This is the fixed outer ring of a small robot reducer's output bearing, 2,000 a year. Measured back from its front face, 28 crossed rollers of 3 x 2.8 mm run on a 35.9 mm circle at 9.5 mm; the inner ring is split, so the row is laid in from there, and its rim is 35.3 mm. In front a gear flange enters with a 41.99 mm spigot, 1.25 mm long, that squeezes a 1 mm O-ring to 0.75 mm. Six M3 bolts pass through on a 49 mm circle, and three M2 screws midway between bolts reach 4.1 mm in. A 31 x 38 x 3 mm lip seal sits at the back, where the output hub comes out 17 mm from the front face. The worst roller load is 225 N, and the outside may be 62 mm at most.

The split inner ring lets this one stay whole, so no joint crosses its raceway. It is turned from 100Cr6 tube and drilled. Only the raceway is hardened, which leaves the M2 threads soft, and then groove and seats are ground.

The groove is a 90° vee with a 0.8 mm relief at its bottom, where the grinding wheel runs out. Its bottom lies at 20.1 mm radius and the bolt holes begin at 22.8 mm, so 2.7 mm of steel backs the rollers. An outside of 55 mm leaves 1.3 mm beyond the 3.4 mm holes.

The front bore is 42 mm and 2 mm deep: 1.25 mm for the spigot and 0.75 mm for the O-ring. The seal seat is 3.2 mm deep, so the 3 mm seal lies 0.2 mm below the back face. The ring is 16.5 mm long, so the hub stands 0.5 mm proud and the arm clears the fixed ring.

The part in CadQuery (millimetres):

```python
"""Cup body. The output bearing's outer ring, drawn about Z: its front face lies at z = -6, its back face at z = -22.5."""

import math
import cadquery as cq

EDGE = 0.3  # lead-in on bores, spigots and outer edges
BREAK = 0.2  # on small edges
M2_D, M2_PITCH, M2_DEPTH, M2_DRILLED = 2, 0.4, 5, 6
ROLLER_D = 3
VEE = ROLLER_D / math.sqrt(2) + 0.005
VEE_RELIEF = 0.8  # run-out for the grinding wheel in the outer rings
RING_GAP = 0.3  # from the pitch circle to each ring
SEAL_SEAT = 3.2
CUP_D = 55
CUP_SEAM = -6
CUP_BACK = -22.5
CUP_BOLT_CIRCLE, CUP_BOLTS, CUP_BOLT_HOLE = 49, 6, 3.4  # for M3, ISO 273 medium
SPLINE_SCREWS = 3  # hold the unit together until it is mounted
CUP_SPIGOT_D, CUP_SPIGOT_SEAT = 42, 2
CUP_RACE_PITCH_D, CUP_RACE_Z = 35.9, -15.5
CUP_SEAL_D = 38


def between(count):
    """The start angle of a hole circle that has +X midway between two holes."""
    return 180 / count


def vee(pitch_d, z):
    """An outer raceway's corners from back to front."""
    r, mouth, slot = pitch_d / 2, VEE - RING_GAP, VEE_RELIEF / 2
    return [
        (r + RING_GAP, z - mouth),
        (r + VEE - slot, z - slot),
        (r + VEE, z - slot),
        (r + VEE, z + slot),
        (r + VEE - slot, z + slot),
        (r + RING_GAP, z + mouth),
    ]


def tapped_hole(d, pitch, depth, drilled):
    """The thread, and the core hole below it, from z = 0 down."""
    core = (d - pitch) / 2
    cone = core / math.tan(math.radians(70))
    return (
        cq.Workplane("XZ")
        .polyline([(0, 0), (d / 2, 0), (d / 2, -depth), (core, -depth), (core, -drilled), (0, -drilled - cone)])
        .close()
        .revolve(360, (0, 0, 0), (0, 1, 0))
    )


bore = CUP_RACE_PITCH_D / 2 + RING_GAP
seat, seal = CUP_SEAM - CUP_SPIGOT_SEAT, CUP_BACK + SEAL_SEAT
spigot_r, cup_r, seal_r = CUP_SPIGOT_D / 2, CUP_D / 2, CUP_SEAL_D / 2

body = (
    cq.Workplane("XZ")
    .polyline([
        (spigot_r, CUP_SEAM - EDGE), (spigot_r + EDGE, CUP_SEAM),
        (cup_r - EDGE, CUP_SEAM), (cup_r, CUP_SEAM - EDGE),
        (cup_r, CUP_BACK + EDGE), (cup_r - EDGE, CUP_BACK),
        (seal_r + EDGE, CUP_BACK), (seal_r, CUP_BACK + EDGE),
        (seal_r, seal),
        (bore + BREAK, seal), (bore, seal + BREAK),
        *vee(CUP_RACE_PITCH_D, CUP_RACE_Z),
        (bore, seat - EDGE), (bore + EDGE, seat),
        (spigot_r, seat),
    ])
    .close()
    .revolve(360, (0, 0, 0), (0, 1, 0))
)

bolt_holes = (
    cq.Workplane("XY", origin=(0, 0, CUP_SEAM))
    .polarArray(CUP_BOLT_CIRCLE / 2, between(CUP_BOLTS), 360, CUP_BOLTS)
    .circle(CUP_BOLT_HOLE / 2)
    .extrude(CUP_BACK - CUP_SEAM)
)
body = body.cut(bolt_holes)

screw_hole = tapped_hole(M2_D, M2_PITCH, M2_DEPTH, M2_DRILLED).translate((CUP_BOLT_CIRCLE / 2, 0, CUP_SEAM))
for k in range(SPLINE_SCREWS):
    angle = between(SPLINE_SCREWS) + 360 * k / SPLINE_SCREWS
    body = body.cut(screw_hole.rotate((0, 0, 0), (0, 0, 1), angle))

result = body
```
